Cameras and a monitor hang over a loading table on a canopy that reaches forward from the machine's rear. This part joins the canopy to the frame. The canopy is 785 mm wide; its two 8 mm steel side plates stand on the part's rear 100 mm. Measured forward from the frame's rear face, one frame tube lies from 0 to 60 mm, starting 80 mm in from the canopy's left side, and a girder from 140 to 260 mm; 2 mm sheet covers both. A raised rail bed begins at 180 mm. Leads rise through an opening of 100 x 26 mm in the sheet, centred at 74 mm and 107.5 mm right of the canopy's middle. The canopy weighs 80 kg, centred at 355 mm, and someone may lean on its front edge, at 730 mm, with 300 N. Thirty a year are built.

The canopy wants to tip forward, so its foot should reach as far forward as it can. I cut a plate of S235, 785 x 176 x 16 mm, which ends 4 mm short of the rail bed and welds directly to the side plates.

About its front edge, the canopy's weight and the leaning person make 785 N x 0.179 m + 300 N x 0.554 m = 307 N m. Screws into the rear tube, 146 mm behind that edge, hold this with 2,100 N, or 700 N for each of three M6.

Six holes lie in two rows, at 30 and 160 mm, because only there is a tube or girder under the sheet. In front of the side plates the plate bends. If just 150 mm of width at each side carried it, the stress would be about 19 MPa. An opening of 100 x 26 mm matches the one for the leads.

The model, in build123d:

```python
"""Canopy foot.

x = 0 is the canopy's middle; only CANOPY_HOLE counts x from the canopy's left side.
y runs rearward, with the frame's rear face at y = 1280. The foot's underside is z = 780.
"""

from dataclasses import dataclass, replace
from functools import cache
from build123d import *

CUT = Mode.SUBTRACT
UP = Rot(0, 0, 0)
CLEARANCE = {3: 3.4, 4: 4.5, 5: 5.5, 6: 6.6, 8: 9, 10: 11, 12: 13.5}
COUNTERBORE = {3: 6.5, 4: 8, 5: 10, 6: 11, 8: 15}


@dataclass(frozen=True, eq=False)
class Screws:
    """A set of like screws. Each place is the seat of a head, with the shank along its -z; sunk is the depth of the counterbore."""

    d: int
    length: float
    places: tuple
    sunk: float = 0

    def __iter__(self):
        return iter(self.places)

    def at(self, *frames):
        return replace(self, places=tuple(frame * place for frame in frames for place in self.places))

    def within(self, frame):
        return self.at(frame.inverse())


def screws(d, length, way, points, sunk=0):
    return Screws(d, length, tuple(Pos(*point) * way for point in points), sunk)


def both(size, middle=0):
    return (middle - size, middle + size)


def row(count, pitch, middle=0):
    return [middle + pitch * (k - (count - 1) / 2) for k in range(count)]


DEPTH = 1280
FRAME_TOP = 778
SHEET_T = 2
DECK = FRAME_TOP + SHEET_T
LEG_D = 140
GIRDER = 120
WELL = LEG_D + GIRDER
BED_W = 80
STRIP_SCREW_Y = LEG_D + 20
BASE_T = 16
CANOPY_W = 785
CANOPY_BASE = DECK + BASE_T
CANOPY_BOLTS = screws(6, 25, UP, [(x, y, CANOPY_BASE) for x in row(3, 280) for y in (DEPTH - STRIP_SCREW_Y, DEPTH - 30)])
CANOPY_HOLE = (500, 1206)


def at_z(z):
    return Plane.XY.offset(z)


def outline(plane, corners):
    """A sketch through corners (u, v), or (u, v, radius) where one is rounded."""
    points = [corner[:2] for corner in corners]
    if sum(a[0] * b[1] - b[0] * a[1] for a, b in zip(points, points[1:] + points[:1])) < 0:
        points.reverse()
    with BuildSketch(plane) as sketch:
        Polygon(*points, align=None)
        for u, v, radius in (corner for corner in corners if len(corner) > 2):
            fillet(sketch.vertices().sort_by_distance((u, v, 0))[0], radius)
    return sketch.sketch


def rectangle(plane, u, v, radius=0):
    return outline(plane, [(a, b, radius) if radius else (a, b) for a, b in ((u[0], v[0]), (u[1], v[0]), (u[1], v[1]), (u[0], v[1]))])


def rod(d, z, *places, mode=Mode.ADD):
    with Locations(*[(place if isinstance(place, Location) else Pos(*place)) * Pos(0, 0, sum(z) / 2) for place in places or [UP]]):
        Cylinder(d / 2, z[1] - z[0], mode=mode)


def bore(d, z, *places):
    rod(d, z, *places, mode=CUT)


def reaching(part, series):
    """The places of those screws that reach the piece."""
    box = part.part.bounding_box(optimal=False)
    ends = lambda place: zip(place.position, (place * Pos(0, 0, -series.length)).position, box.min, box.max)
    return [place for place in series if all(min(a, b) < high - 0.1 and max(a, b) > low + 0.1 for a, b, low, high in ends(place))]


def clear(part, *sets):
    """Clearance holes, counterbored where the heads are sunk."""
    for series in sets:
        if places := reaching(part, series):
            bore(CLEARANCE[series.d], (-series.length, 0), *places)
            if series.sunk:
                bore(COUNTERBORE[series.d], (0, series.sunk), *places)


@cache
def make_canopy_foot():
    with BuildPart() as part:
        extrude(rectangle(at_z(DECK), both(CANOPY_W / 2), (DEPTH - WELL + BED_W + 4, DEPTH), 2), BASE_T)
        extrude(rectangle(at_z(DECK), both(50, CANOPY_HOLE[0] - CANOPY_W / 2), both(13, CANOPY_HOLE[1]), 10), BASE_T, mode=CUT)
        clear(part, CANOPY_BOLTS)
    return part.part


result = make_canopy_foot()
```
